Two opposed fingers of a bomb disposal gripper must hold boxes, wires and pipes, and a pipe must not swing in the grip. Each rides on two 14 mm thick links. Take the rear pin as datum, with the jaws shut: the front pin is 25 mm ahead and 18 mm inward, both pins are 5 mm in diameter and must not turn in the finger, and the gripper's centreline is 24.7 mm inward. Two rubber pads per finger, 24 × 21 × 3 mm, do the gripping, centred about 56 mm ahead. A thin tool plate sits on the outer side, centred 54 mm ahead and sloping 14° inward to the tip, with M2 screws at 20 × 14 mm. The grip reaches 370 N, possibly at the very tip, which may be up to 90 mm ahead. Yearly need: 120.

A pipe stays put if each finger holds it in a shallow V, so I set the two pads at 12° either way from a valley 56 mm ahead of the rear pin. The pads' outer ends just meet at the centreline when the jaws shut, so thin wires are held too.

The finger is milled from 24 mm thick 7075 bar, as wide as the pads. Its rear is a fork with a 14.1 mm slot for the links and two cheeks of 4.95 mm. The pin holes are reamed 0.02 mm under size to hold the dowels.

The tip is 78 mm ahead of the rear pin. With 370 N there, the valley section, 10 mm deep, sees 370 × 22/400 = 20 MPa. The slender tip can therefore reach behind objects and still take knocks.

The back slopes to the tip as one flat, with four M2 threads for the tool plate.

The part in OpenSCAD (millimetres):

```openscad
// Finger.

$fn = 96;

HAND = 280;
JAW_RANGE = [-6, 49];
PITCH = 0.4;  // M2
PIN_GRIP = 0.02;
eps = 0.01;

FINGER_T = 24;
PIN_D = 5;
CRANK_PIVOT = [132, 32];
LINK_PIVOT = [157, 14];
LINK_L = 70;
// two pads on each finger make a crosswise V, in which a pipe cannot swing
GRIP_L = 44;
GRIP_V = 12;
PAD_L = 21;
PAD_T = 3;
FINGER_PLATE_SCREWS = [for (i = [-1, 1], j = [-1, 1]) [i * 10, j * 7]];

function polar(radius, angle, at = [0, 0]) = at + radius * [cos(angle), sin(angle)];
function unit(v) = v / norm(v);

// The points of an arc of radius r that rounds the corner at p, between its neighbours a and b.
function corner(a, p, b, r) =
    r == 0 ? [p] :
    let (
        back = unit(a - p),
        on = unit(b - p),
        half = acos(back * on) / 2,
        centre = p + unit(back + on) * r / sin(half),
        start = p + back * r / tan(half) - centre,
        from = atan2(start[1], start[0]),
        sweep = sign(cross(on, back)) * (180 - 2 * half),
        steps = ceil(abs(sweep) * $fn / 360)
    )
    [for (k = [0 : steps]) polar(r, from + sweep * k / steps, centre)];

// A polygon with round corners; the third number in a point is that corner's own radius.
module outline(points) {
    n = len(points);
    spots = [for (p = points) [p[0], p[1]]];
    polygon([
        for (k = [0 : n - 1])
            each corner(spots[(k + n - 1) % n], spots[k], spots[(k + 1) % n], points[k][2])
    ]);
}

// Blind thread, down from z = 0; the tap drill runs two pitches further.
module tapped(m, thread) {
    core = (m - PITCH) / 2;
    floor_z = thread + 2 * PITCH;
    rotate_extrude()
        polygon([
            [0, eps], [m / 2, eps], [m / 2, -thread], [core, -thread],
            [core, -floor_z], [0, -floor_z - 0.36 * core]
        ]);
}

SHUT_CRANK = polar(LINK_L, JAW_RANGE[0], CRANK_PIVOT);
SHUT_LINK = polar(LINK_L, JAW_RANGE[0], LINK_PIVOT);
V_SLOPE = tan(GRIP_V);
V_APEX = [HAND - GRIP_L / 2, polar(PAD_L + 1, GRIP_V)[1] + polar(PAD_T, GRIP_V)[0]];
FINGER_BACK = [[HAND, 12], [232, 24]];

// Places children on the middle of the finger's back, with z pointing out of it.
module finger_plate_seat() {
    middle = (FINGER_BACK[0] + FINGER_BACK[1]) / 2;
    along = FINGER_BACK[0] - FINGER_BACK[1];
    translate([middle[0], middle[1], 0])
        rotate([0, 0, atan2(along[1], along[0])])
            rotate([-90, 0, 0])
                children();
}

// Drawn where it stands when the jaws are shut: X runs ahead along the gripper's centreline,
// and the rear pin lies at x = 201.6, y = 24.7.
module finger() {
    slot_w = FINGER_T - 2 * 4.95;
    difference() {
        linear_extrude(FINGER_T, center = true)
            outline([
                [190, 24, 5],
                [222, 0.8, 4],
                [V_APEX[0] - (V_APEX[1] - 0.8) / V_SLOPE, 0.8, 0],
                [V_APEX[0], V_APEX[1], 2.2],
                [HAND, V_APEX[1] - V_SLOPE * GRIP_L / 2, 0],
                [FINGER_BACK[0][0], FINGER_BACK[0][1], 3],
                [FINGER_BACK[1][0], FINGER_BACK[1][1], 20],
                [200, 34, 6]
            ]);

        finger_plate_seat()
            for (p = FINGER_PLATE_SCREWS)
                translate([p[0], p[1], 0])
                    tapped(2, 5);

        translate([0, 40, 0])
            rotate([90, 0, 0])
                linear_extrude(40)
                    translate([185, -slot_w / 2])
                        offset(r = 3.5) offset(delta = -3.5)
                            square([50, slot_w]);

        for (p = [SHUT_CRANK, SHUT_LINK])
            translate([p[0], p[1], 0])
                cylinder(d = PIN_D - PIN_GRIP, h = FINGER_T + 2 * eps, center = true);
    }
}

finger();
```
